- A propeller has two blades that swing on upright 8 mm shoulder bolts, 32 mm either side of the rotor axis. This part ties the bolts' upper ends together and presses on the blades.
- Datum: rotor axis, on top of the blades' 26 mm nylon washers.
- Bolts: the lower ends are held in the hub; the 13 mm heads have their undersides at z = 5.
- Springs: a stack of three discs under each head, 16 mm across, 2.7 mm high when free. It gives 150 N at 1.7 mm.
- Hub: a central post ends 0.4 mm below the datum and must not be touched.
- Load: each blade pulls outward with 2.6 kN at 4000 rpm, about half of it on this part.
- Outdoors, wet, vibrating; removed for blade changes.
- Quantity: 1,200 a year.

Without support at the top, each bolt would bend under 2.6 kN. The bar closes the two blades' pulls against each other, so it works mainly in tension.

I mill it from 6061-T6 flat bar, 5 mm thick beside its spine, with ears of 13 mm radius over the washers and a 20 mm waist. The bores are 8.02 mm, to carry the bolts' shoulders closely.

The springs sit in recesses 16.5 mm across and 1.7 mm deep. With the heads' undersides level with the bar's top face, that depth sets their 150 N without a torque wrench.

Under the springs 3.3 mm remains. The section through a bore has about 74 mm², so 1.3 kN gives 18 MPa. Pressure on the bore is 1300 / (8 x 3.3) = 49 MPa. A spine 1.5 mm high runs along the middle and stiffens the bar against the springs. The bar's underside is flat and bears only on the washers.

The model, in CadQuery:

```python
"""Hub bar."""

import cadquery as cq

EAR_R = 13
HUB_WAIST = 10
BLADE_R = 32
BAR_T = 5
BAR_SPINE = (44, 10, 1.5)
DISC_SEAT = 16.5
DISC_SEAT_DEPTH = 1.7
BLADE_BOLT_D = 8
BOLT_PLAY = 0.02

BLADE_PIVOTS = [(BLADE_R, 0), (-BLADE_R, 0)]

ears = cq.Workplane("XY").pushPoints(BLADE_PIVOTS).circle(EAR_R).extrude(BAR_T)

bar = (
    cq.Workplane("XY")
    .rect(2 * BLADE_R, 2 * HUB_WAIST)
    .extrude(BAR_T)
    .union(ears)
    .edges("|Z")
    .filter(lambda e: abs(abs(e.Center().y) - HUB_WAIST) < 0.01)
    .fillet(10)
    .faces(">Z")
    .chamfer(1)
)

bar = (
    bar.copyWorkplane(cq.Workplane("XY", origin=(0, 0, BAR_T)))
    .slot2D(*BAR_SPINE[:2])
    .extrude(BAR_SPINE[2])
    .pushPoints(BLADE_PIVOTS)
    .cboreHole(BLADE_BOLT_D + BOLT_PLAY, DISC_SEAT, DISC_SEAT_DEPTH)
)

result = bar
```
